Half of a toy robot's upper arm, 200,000 a year. The arm splits on the plane in which the elbow bends. The other half will follow your joint, which need never open again.

Datum is the shoulder centre on that plane: x along the arm, y toward the outside of the bend.
- Shoulder link: a collar bears on the arm's end at x 5.3. Then comes a hexagon 5.7 mm over its corners, and from x 6.9 to 8.6 a head 6.9 mm across. The two halves close round it and must not turn on it.
- Elbow: a 2 mm pin square to the split, at x 20, y -7.2. There the arm slopes down at 38°. The forearm's fork has a gap of 3.85 mm and a rounded end about 4 mm from the pin. Inside, the fork's floor is 2.8 mm from the pin, but beyond 2.8 mm toward the outside of the bend it comes back level with the pin. In each cheek an O-ring, 3 mm inside and 1 mm thick, presses on the arm round the pin and holds the pose. The elbow folds by 90°. The arm must stop the elbow when straight.

A child may pull the arm with 90 N for 10 s. It should look faceted and sturdy.

With no need to reopen it, I save the room that screws would take and weld the halves ultrasonically. That suits ABS.

This half has the receiving side of the joint. Two holes, 1.5 mm at the bottom and 2.2 mm deep with funnel mouths, take locating pegs. Five grooves 0.7 mm wide and 0.15 mm deep take the melt of the other half's ridges, which are 0.4 mm high and 0.5 mm wide at the root. A ridge has 0.112 mm² of section and a groove 0.105 mm², so a little melt spreads between the faces, in a film of about 0.01 mm. That does no harm here.

The end wall is 1.5 mm thick with half a hexagonal hole, 0.05 mm clear on each flat. Under the trapped head the two halves offer about 15 mm², so 90 N gives 6 MPa.

At the elbow this half carries 1.8 mm of a 3.6 mm tongue, leaving 0.125 mm on each side in the fork. The pin hole is 2.2 mm. A heel on the tongue butts on the forearm when the arm is straight, and the arm is cut back round the tongue so that the fork can swing. The outside is built from octagons, up to 11.8 mm over their corners.

The part in CadQuery (millimetres):

```python
"""Upper arm hole half."""

import math
import cadquery as cq

ELBOW = (20, -7.2)  # from the shoulder, in the plane of the arm
ARM_DROP = 38  # slope of the upper arm at the elbow
WALL = 1.5
DRAFT, CORE_DRAFT, LEAD_IN = 1, 0.6, 30
PLAY = 0.1
PEG_D = 1.8
ARM_ROOT, SHOULDER_HEX = 5.3, 2.85
UPPER_ARM = ((ARM_ROOT, 0.2, 0, 3.6), (5.45, 0.6, 0, 4.9), (6.1, 0.6, 0, 5.7), (10.3, 0.3, -14, 5.9),
             (10.55, 0, -14, 5.1), (14.8, -2.2, -32, 5.2), (15, -2.5, -32, 4.5), (18.7, -6, -ARM_DROP, 4.3))
UPPER_ARM_ROOM = ((ARM_ROOT + WALL, 0, 0, 3.5), (6.9, 0, 0, 3.85), (9, 0, 0, 3.85), (10.1, -0.1, -14, 3.3), (12.9, -1.5, -27, 3.2), (13.3, -1.7, -27, 1))
UPPER_ARM_PEGS = ((12.3, -1.2), (16.4, -1.3))
UPPER_ARM_WELDS = (((6.2, 5), (11, 4.8)), ((12, 3.8), (16.3, 1.5)), ((6.3, -4.45), (8.6, -4.55)), ((9.7, -4.3), (12.4, -5.5)), ((14.8, -3.6), (18.3, -6)))
TRAP_W = 0.7
TRAP_DEEP = 0.15
TONGUE_R, TONGUE_T = 2.8, 3.6
TONGUE_HEEL = ((-5, 0), (0, 0), (0, 4.6, 0.4), (-5, 3.2))  # about the elbow pin; it stops the straight arm
PIN_D = 2


def outline(points, grow=0, z=0):
    """A wire from corners (x, y) or (x, y, radius), listed anticlockwise, and grown all round."""
    corners = [cq.Vector(p[0], p[1], z) for p in points]
    moved = []
    for before, corner, after in zip(corners[-1:] + corners, corners, corners[1:] + corners[:1]):
        a, b = ((q - p).normalized().cross(cq.Vector(0, 0, 1)) for p, q in ((before, corner), (corner, after)))
        moved.append(corner + (a + b) * (grow / (1 + a.dot(b))))
    face = cq.Face.makeFromWires(cq.Wire.makePolygon(moved, close=True))
    for point, corner in zip(points, moved):
        if len(point) > 2:
            nearest = min(face.Vertices(), key=lambda v: (v.Center() - corner).Length)
            face = face.fillet2D(point[2] + grow, [nearest])
    return face.outerWire()


def taper(length, draft=DRAFT):
    return abs(length) * math.tan(math.radians(draft))


def block(points, root, tip, draft=DRAFT, grow=0):
    """A rib, pad or pocket along z: the outline holds at its tip, and the draft widens it toward its root."""
    return cq.Solid.makeLoft([outline(points, grow + taper(tip - root, draft), root), outline(points, grow, tip)], True)


def pin(at, d, root, tip, draft=CORE_DRAFT):
    """A boss, peg or cored hole along z: d holds at its tip, and the draft widens it toward its root."""
    plane = cq.Plane((*at, root), (0.8, 0.6, 0), (0, 0, tip - root))
    cone = cq.Solid.makeCone(d / 2 + taper(tip - root, draft), d / 2, abs(tip - root))
    return cone.moved(cq.Location(plane))


def lead_in(at, d, face, way):
    """A funnel, d across at a face, that guides a peg into its hole."""
    deep = 0.65 * d
    return pin(at, d - 2 * taper(deep, LEAD_IN), face - way * PLAY, face + way * deep, LEAD_IN)


def faceted(stations):
    """A loft through octagons (x, y, slope, radius) that stand across the arm."""
    sections = [
        cq.Workplane("YZ").polygon(8, 2 * r).rotate((0, 0, 0), (0, 0, 1), slope).translate((x, y, 0)).val()
        for x, y, slope, r in stations
    ]
    return cq.Solid.makeLoft(sections, True)


def shoulder_key():
    across = 2 * (SHOULDER_HEX + PLAY / 2 / math.cos(math.radians(30)))
    return cq.Workplane("YZ", origin=(ARM_ROOT - 1, 0, 0)).polygon(6, across).extrude(WALL + 2)


def along_weld(line, width, high, draft):
    a, b = (cq.Vector(*p, 0) for p in line)
    length = (b - a).Length
    corners = [(0, -width / 2), (length, -width / 2), (length, width / 2), (0, width / 2)]
    return block(corners, 0, -high, draft).moved(cq.Location(cq.Plane(a, b - a, (0, 0, 1))))


def upper_arm():
    """The half of the upper arm below the parting plane."""
    at_elbow = cq.Location((*ELBOW, 0), (0, 0, 1), -ARM_DROP)
    relief = [(-2.3, 4.7), (-4.2, 2.9), (-4.6, 0), (-5.4, -2.2), (-6.3, -4.9), (3, -4.9), (3, 4.7)]
    nose = TONGUE_R - 0.25
    tongue = [(-7.5, -TONGUE_R), (nose, -TONGUE_R, TONGUE_R - 0.1), (nose, TONGUE_R, TONGUE_R - 0.1), (-7.5, TONGUE_R)]
    room = faceted(UPPER_ARM_ROOM).cut(pin(UPPER_ARM_PEGS[0], 3.2, -7, 1))
    upper_side = cq.Workplane("XY").box(60, 60, 20, centered=(True, True, False))
    arm = (
        cq.Workplane(obj=faceted(UPPER_ARM))
        .cut(room)
        .cut(shoulder_key())
        .cut(upper_side)
        .cut(block(relief, -5, 0).moved(at_elbow))  # room for the fork
    )
    for corners in (tongue, TONGUE_HEEL):
        arm = arm.union(block(corners, 0, -TONGUE_T / 2, grow=-0.07).moved(at_elbow))
    return arm.pushPoints([ELBOW]).hole(PIN_D + 2 * PLAY)


half = upper_arm()
for at in UPPER_ARM_PEGS:
    half = half.cut(pin(at, PEG_D - 0.3, 0, -2.2)).cut(lead_in(at, PEG_D + PLAY, 0, -1))
for line in UPPER_ARM_WELDS:
    half = half.cut(along_weld(line, TRAP_W, TRAP_DEEP, DRAFT))

result = half
```
